Three of these, 120 degrees apart on a hub, make a wind sensor's speed rotor. Each is a cup and whatever joins it to the hub. Datum: rotor axis and the hub's underside (z = 0).

- Seen from above, the rotor turns anticlockwise.
- At 2 m/s, a cup facing the wind and one turned away must together give at least 0.06 mN m.
- Cups move at a third of the wind's speed; at 55 m/s the rotor may not pass 4,000 rpm.
- Stay within 70 mm of the axis and below the head, at z = 8.
- The polycarbonate hub has keyways open below: a T-head 6.6 mm wide from radius 6.9 to 9.4 and a 3.8 mm neck, both 5 mm deep; then a 7.2 mm slot from radius 11.9 out through the rim, 7 mm high. A polycarbonate cap is welded underneath.
- Sun and salt. 9,000 a year.

A 29.5 mm half ball at 49.5 mm gives 1.04 (drag of hollow less back) x 2.45 Pa x 683 mm² x 49.5 mm = 0.086 mN m, and runs at about 3,500 rpm in 55 m/s.

It is moulded in UV-stabilised polycarbonate, which is tough and welds to the cap. A slide hollows the cup. One cavity makes all three, so they match.

The wall is 1.2 mm, for every gram pulls outward. At full speed the pull is 13 N, about 10 MPa in bending at the spoke's root, before local peaks. The spoke is 3.3 mm high and narrows from about 6.2 to 4.5 mm. It droops 22 degrees, which brings the cup's top just below the head.

A T-shaped tail, 6.4 mm wide, holds the pull in the keyway. The block outside it is cored to keep its walls even.

The slim spoke yields at a knock of about 20 N, a compromise.

CAD program (CadQuery, mm):

```python
"""Cup. A cup on its spoke, along x; it opens toward -y. The hub's underside lies at z = -43 here, not at 0."""

from math import radians, tan
import cadquery as cq

DRAFT = 1
CUP_D, CUP_WALL, CUP_R, CUP_Z = 29.5, 1.2, 49.5, -50.5
BOWL_Z = -36
CAP_Z = -43
SPOKE_W, SPOKE_ROOT_W, SPOKE_T, SPOKE_DROOP = 4.5, 6.5, 3.3, 22
KNEE_R, ROOT_BLEND, CUP_BLEND = 10, 1.5, 2.5
ROOT_W, ROOT_START, ROOT_R = 7, 12, 19
KEY_R, KEY_W, KEY_L, KEY_NECK, KEY_H = 7, 6.4, 2.3, 3.6, 5  # T-shaped tail of a cup arm
CUP_RIM, SPOKE_R = cq.Plane((CUP_R, -SPOKE_W / 2 - 0.2, CUP_Z), (0, 0, 1), (0, 1, 0)), ROOT_R - 0.2


def lean(height, degrees=DRAFT):
    return abs(height) * tan(radians(degrees))


def pin(d, start, end, draft=0.6):
    """A round pin on z that is d across at its end and widens toward its start."""
    return (
        cq.Workplane("XZ")
        .polyline([(0, start), (d / 2 + lean(end - start, draft), start), (d / 2, end), (0, end)])
        .close()
        .revolve(360, (0, 0), (0, 1))
    )


def cup_root():
    """The block and T-shaped tail by which a cup arm sits in the hub, along x."""
    steps = (
        (KEY_R, KEY_R + KEY_L, KEY_W, KEY_H),
        (KEY_R, ROOT_START + 1, KEY_NECK, KEY_H),
        (ROOT_START, ROOT_R, ROOT_W, BOWL_Z - CAP_Z),
    )
    root = cq.Workplane("XY")
    for start, end, width, height in steps:
        root = root.union(
            cq.Workplane("XY", origin=((start + end) / 2, 0, CAP_Z))
            .rect(end - start, width)
            .extrude(height, taper=0.6)
        )
    return root


def spoke():
    """It droops and narrows from the root block to the cup, and is blended into the block above and below."""
    start, end = ROOT_R - 3, CUP_R - CUP_D / 2 + 4
    tip, shoulder = CAP_Z - lean(end - SPOKE_R, SPOKE_DROOP), CAP_Z + SPOKE_T
    bar = (
        cq.Workplane("XZ", origin=(0, ROOT_W, 0))
        .polyline([
            (start, CAP_Z), (SPOKE_R, CAP_Z), (end, tip), (end, tip + SPOKE_T),
            (SPOKE_R, shoulder), (SPOKE_R, BOWL_Z - 1), (start, BOWL_Z - 1),
        ])
        .close()
        .extrude(2 * ROOT_W)
    )
    for z, radius in ((CAP_Z, KNEE_R), (shoulder, ROOT_BLEND)):
        bar = bar.edges(cq.selectors.NearestToPointSelector((SPOKE_R, 0, z))).fillet(radius)
    root, neck = SPOKE_ROOT_W / 2, SPOKE_W / 2 - 0.2
    plan = (
        cq.Workplane("XY", origin=(0, 0, tip))
        .polyline([
            (start, -root), (SPOKE_R + 1, -root), (end, -neck),
            (end, neck), (SPOKE_R + 1, root), (start, root),
        ])
        .close()
        .extrude(BOWL_Z - tip, taper=DRAFT)
    )
    return bar.intersect(plan)


cup = (
    spoke()
    .union(cq.Workplane(CUP_RIM).sphere(CUP_D / 2, angle1=0, angle2=90))
    .cut(cq.Workplane(CUP_RIM).sphere(CUP_D / 2 - CUP_WALL))
)
joint = cup.edges("%CIRCLE").filter(lambda e: e.Center().x > 2 * ROOT_START and e.Length() < 2 * SPOKE_W)
cup = joint.edges(">Y or >Z").fillet(CUP_BLEND)
cup = cup.union(cup_root())
cup = cup.cut(  # cored out
    pin(ROOT_W - 3.4, CAP_Z - 1, BOWL_Z - 2, DRAFT).translate(((ROOT_START + ROOT_R) / 2, 0, 0))
)

result = cup
```
